Cabinet doors on a robot are hollow: an outer skin and an inner pan, both of 1.5 mm aluminium, with 17.1 mm between their inner faces. Two hinges carry each door, and each needs firm threads inside the door's edge.

The hinge leaf is 3 mm thick and lies on the pan's edge flange. Its two M4 x 12 screws are 46 mm above and below the hinge's middle, on a line 8.5 mm from the skin's inner face; the leaf's nearer edge is 6 mm from that line. The pan's bends have a 1.5 mm inside radius. Someone leaning on the open door puts 10 N m on each hinge, prying the leaf off the flange. The inside of the door can't be reached once it is closed up. Four doors per robot, with two hinges each, make 2,400 pieces a year.

Prying decides it. With 6 mm from the screws to the leaf's edge, 10 N m pulls with 10,000 / 6 = 1,670 N, or about 830 N on each M4 screw. The 1.5 mm flange would give it two turns of thread.

So I put a solid bar behind the flange, 17 x 12 mm and 108 mm long, in 6061-T6. After the leaf and flange, 7.5 mm of each screw is left in it: 830 / (π × 4 × 7.5) = 9 MPa of shear in the thread. It is tapped right through, so chips and long screws do no harm.

The 17 mm width fills the gap between skin and pan with 0.1 mm left for adhesive, and bonding it to both ties them together at the hinge. Corners of 2 mm radius clear the pan's bend. Bar extruded to order in this section only needs sawing and two threads.

CAD program (FreeCAD, mm):

```python
"""Hinge block."""

import FreeCAD as App
import Part
from FreeCAD import Vector

HINGE_BLOCK = (17, 12, 108, 2)
HINGE_DOOR_SCREWS = [(4, -46), (4, 46)]

w, t, length, r = HINGE_BLOCK
bar = Part.makeBox(w, t, length, Vector(-w / 2, -t / 2, -length / 2))
bar = bar.makeFillet(r, [e for e in bar.Edges if abs(e.Length - length) < 1e-6])
for _, z in HINGE_DOOR_SCREWS:
    bar = bar.cut(Part.makeCylinder(4 / 2, t + 2, Vector(0, -t / 2 - 1, z), Vector(0, 1, 0)))  # M4

result = bar
Part.show(result)
```
